A rubber push button on an underwater box needs its flange clamped watertight. Work from the button's centre, on the shoulder under its flange.

The button is Ø19 and must move freely through your part. Its flange is Ø24 and 2 mm thick, and should be squeezed to 1.6 mm, which takes roughly 75 N all round by estimate. Three screw bosses, 1.6 mm high and 4.8 mm across, stand at radius 15.5, at 0°, 120° and 240°; they take 2.2 mm screws. A round tower of radius 15.5, centred at (−33, −2), rises beside the button and mustn't be touched. Keep the whole thing, screw heads included, under 6 mm above the shoulder.

Chlorinated and salt water reach it. Quantity: one per box, 30,000 a year.

The squeeze must stay even between the screws, which a plastic ring this thin would lose by creep. In 316 stainless, 1.5 mm thick, each side carries about 25 N over 27 mm. At its narrowest, 4.2 mm, that is about 50 MPa, and the bend is too small to matter. The bosses set the squeeze, because the ring lands on them at 1.6 mm.

The outline is a triangle with corners rounded to 8.5 mm. Metal is needed only round the three screws, where it reaches 19.5 mm from the centre. The flat side faces the tower at 14 mm and leaves 3.5 mm free; a round ring of the same reach would run into it.

The bore is 19.6 mm, 0.3 mm clear of the button all round, and still covers 2.2 mm of the flange. Outline, bore and three 2.5 mm holes are punched in one stroke, so they stay true to each other.

CAD program (FreeCAD, mm):

```python
"""Button ring. Its underside is at z = 0, which lies 1.6 mm above the shoulder."""

import math
import FreeCAD as App
import Part
from FreeCAD import Vector

SMALL_CLEAR_D = 2.5
BUTTON_D = 19
RING_T = 1.5
RING_REACH = 28
RING_SCREW_R = 15.5
RING_CORNER_R = 8.5


def polar(radius, angle):
    """The point at that radius and angle (degrees) on the plane z = 0."""
    return Vector(radius * math.cos(math.radians(angle)), radius * math.sin(math.radians(angle)), 0)


RING_ANGLES = (0, 120, 240)
RING_SCREWS = [polar(RING_SCREW_R, a) for a in RING_ANGLES]
RING_BORE = BUTTON_D + 0.6

# A triangle with its sharp corners at RING_REACH, each rounded by an arc of 120 degrees
bends = []
for a in RING_ANGLES:
    centre = polar(RING_REACH - 2 * RING_CORNER_R, a)
    bends.append([centre + polar(RING_CORNER_R, a + turn) for turn in (-60, 0, 60)])

edges = []
for bend, following in zip(bends, bends[1:] + bends[:1]):
    edges.append(Part.Arc(*bend).toShape())
    edges.append(Part.LineSegment(bend[-1], following[0]).toShape())

clamp = Part.Face(Part.Wire(edges)).extrude(Vector(0, 0, RING_T))

holes = [Part.makeCylinder(RING_BORE / 2, RING_T + 2, Vector(0, 0, -1))]
for screw in RING_SCREWS:
    holes.append(Part.makeCylinder(SMALL_CLEAR_D / 2, RING_T + 2, screw - Vector(0, 0, 1)))

result = clamp.cut(holes)
Part.show(result)
```
